This housing round a bottle-top dispenser's pump body carries the removable spout arm, and the hand turns it with 1 N m to aim. Measured from the body's shoulder, it rests there round a 24 mm spigot with four keys at 45° to the arm, each 4 mm wide, 1.4 mm high and reaching 13.8 mm from the axis, clamped by a 28 mm guard; the bottle nut ends 38 mm below, the handle starts 12 mm above, and 10 mm fittings pass out fore and aft, 8 mm below. The arm's arched back, about 33 mm wide and reaching from 30 mm below to 7 mm above, is hollowed to 54 mm radius and bears about 26 mm from the axis, and its two hooks, with necks 2.8 mm wide and 3.5 mm high, enter 11.8 mm either side of centre, drop 4 mm to rest 9 mm below and pull 23 N each at 23 mm radius; 20,000 a year, splashed with bleach and autoclaved at 121 °C.

The cover passes the arm's loads and the hand's torque into the pump body. It is moulded in PP with 2 mm walls and an open underside; side cores form the arm's pad, its windows and the two 10.4 mm holes.

The pad is an arched rim curved to fit the arm's back. The windows behind it are 3 mm wide and 7.8 mm high: 3.5 mm for the hook's neck, 4 mm for its drop and 0.3 mm of play. The wall below each window holds the hook.

The floor on the shoulder is 1.6 mm thick, and the key slots go right through it. With 1 N m shared by four keys 13 mm from the axis, each takes 19 N. On 1.65 × 1.4 mm of contact that is about 8 MPa, against roughly 30 MPa yield for PP.

Two finger recesses, 21 mm wide and nearly 5 mm deep, lie square to the arm and give the hand its hold for aiming.

CAD program (FreeCAD, mm):

```python
"""Cover. Origin on the axis at its lower edge, 37 mm below the body's shoulder; the arm lies toward -X.

COVER_TOP and the constants ending in _Z are heights above the bottle's foot.
"""

import math
import FreeCAD as App
import Part
from FreeCAD import Vector

DRAFT = math.tan(math.radians(0.5))  # least draft, mm per mm
WALL = 2
VALVE_Z = 153
SHOULDER_Z = 161
SPIGOT_D = 24
PORT_D = 10
KEY_ANGLE, KEYS, COVER_KEY_W = 45, 4, 4  # these turn the pump body with the cover
COVER_Z, COVER_TOP, COVER_D, COVER_LEAN, WELL_D, WELL_T = 124, 171.5, 51, 0.6, 29, 1.6
RECESS_W, RECESS_Y, RECESS_Z = 21, 20.5, 149.5
PAD_X, PAD_Z, PAD_HALF, PAD_CROWN, PAD_R = 25.8, 131.3, 17, 16.6, 54
UNLOCK, HOOK_PLAY = 4, 0.08
HOOK_Z = 152
HOOK_Y = 11.8
HOOK_W = 2.8
HOOK_H = 3.5

ORIGIN, X_AXIS, Z_AXIS = Vector(0, 0, 0), Vector(1, 0, 0), Vector(0, 0, 1)


def profile(points):
    """A closed outline; a third number rounds that corner."""
    corners = []
    for i, p in enumerate(points):
        corner = Vector(p[0], p[1], 0)
        if len(p) == 2:
            corners.append([corner])
            continue
        radius = p[2]
        before, after = points[i - 1], points[(i + 1) % len(points)]
        u = (Vector(before[0], before[1], 0) - corner).normalize()
        v = (Vector(after[0], after[1], 0) - corner).normalize()
        half = u.getAngle(v) / 2
        reach = radius / math.tan(half)
        middle = (u + v).normalize() * (radius / math.sin(half) - radius)
        corners.append([corner + u * reach, corner + middle, corner + v * reach])
    edges = []
    for i, corner in enumerate(corners):
        edges.append(Part.LineSegment(corners[i - 1][-1], corner[0]).toShape())
        if len(corner) == 3:
            edges.append(Part.Arc(*corner).toShape())
    return Part.Wire(edges)


def turned(points):
    """The outline, drawn in XZ and revolved about Z."""
    face = Part.Face(profile(points)).rotated(ORIGIN, X_AXIS, 90)
    return face.revolve(ORIGIN, Z_AXIS, 360)


def arch(x, z, half, crown, skirt):
    """The arm's section: a round crown on two flared skirts."""
    flare = 0.45
    top, shoulder = crown * 4 / 3, half - min(flare / skirt * crown * 4 / 3, 0.2)
    curve = Part.BezierCurve()
    curve.setPoles([
        Vector(x, -half, z),
        Vector(x, -shoulder, z + top),
        Vector(x, shoulder, z + top),
        Vector(x, half, z),
    ])
    skirts = Part.makePolygon([
        Vector(x, half, z),
        Vector(x, half + flare, z - skirt),
        Vector(x, -half - flare, z - skirt),
        Vector(x, -half, z),
    ])
    return Part.Wire([curve.toShape()] + skirts.Edges)


def cover_keys(play=0.0):
    """Round the pump body's spigot, on its shoulder; with play, the slots for them."""
    width = COVER_KEY_W + play
    key = Part.makeBox(2.8 + 2 * play, width, WELL_T - 0.2 + 2 * play, Vector(SPIGOT_D / 2 - 1, -width / 2, 0))
    return Part.makeCompound([key.rotated(ORIGIN, Z_AXIS, KEY_ANGLE + i * 360 / KEYS) for i in range(KEYS)])


def finger_recess(grow=0.0):
    z, height = RECESS_Z - COVER_Z - grow, 30
    recesses = []
    for y in (RECESS_Y + 5, -RECESS_Y - 5):
        sections = []
        for rise in (0, height):
            spread = grow + rise * math.tan(math.radians(1))
            a, b, radius = RECESS_W / 2 + spread, 5 + spread, 2 + spread
            section = profile([(-a, -b, radius), (a, -b, radius), (a, b, radius), (-a, b, radius)])
            sections.append(section.translated(Vector(0, y, z + rise)))
        recess = Part.makeLoft(sections, True, True)
        bottom = [e for e in recess.Edges if e.CenterOfMass.z < z + 0.01]
        recesses.append(recess.makeFillet(1.2 + grow, bottom))
    return Part.makeCompound(recesses)


def hook_windows():
    """In the cover's wall, inside the pad's arch."""
    width = HOOK_W + 0.2
    return Part.makeCompound([
        Part.makeBox(9, width, HOOK_H + UNLOCK + 0.3, Vector(-PAD_X - 1, y - width / 2, HOOK_Z - COVER_Z))
        for y in (HOOK_Y, -HOOK_Y)
    ])


def saddle(grow=0.0):
    """The hollow of the arm's back, which lies against the pad."""
    return Part.makeCone(PAD_R + grow, PAD_R + grow + 60 * DRAFT * 1.5, 60, Vector(PAD_R - PAD_X, 0, 0))


r, h, well, well_r = COVER_D / 2, COVER_TOP - COVER_Z, SHOULDER_Z - COVER_Z, WELL_D / 2
axis, skirt = VALVE_Z - COVER_Z, VALVE_Z - PAD_Z

room = turned([
    (0, 0),
    (r - WALL, 0),
    (r - WALL - COVER_LEAN, h - WALL - 0.8, 0.8),
    (well_r + WALL, h - WALL, 0.6),
    (well_r + WALL - 0.2, well, 1),
    (0, well),
])
room = room.cut(finger_recess(WALL))

# Arched pad that the arm sits against
pad = Part.makeLoft([
    arch(-PAD_X - 1, axis, PAD_HALF, PAD_CROWN, skirt),
    arch(-16, axis, PAD_HALF + 0.2, PAD_CROWN + 0.2, skirt + 0.2),
], True)
pad = pad.cut(Part.makeLoft([
    arch(-PAD_X - 1, axis, PAD_HALF - WALL, PAD_CROWN - WALL, skirt - WALL),
    arch(-16, axis, PAD_HALF - WALL - 0.2, PAD_CROWN - WALL - 0.2, skirt - WALL - 0.2),
], True))
pad = pad.common(saddle(-HOOK_PLAY))

cover = turned([
    (0, 0),
    (r, 0),
    (r - COVER_LEAN, h - 0.8, 2.2),
    (well_r + WALL, h),
    (well_r + 0.2, h),
    (well_r, well + WELL_T),
    (0, well + WELL_T),
])
cover = cover.fuse(pad).removeSplitter()
cover = cover.cut(finger_recess())
cover = cover.cut(room)
cover = cover.cut(cover_keys(0.1).translated(Vector(0, 0, well)))
cover = cover.cut(Part.makeCylinder(SPIGOT_D / 2 + 0.15, h))
for x in (-r, r):
    cover = cover.cut(Part.makeCylinder(PORT_D / 2 + 0.2, 8, Vector(x - 4, 0, axis), X_AXIS))
cover = cover.cut(hook_windows())

result = cover.removeSplitter()
Part.show(result)
```
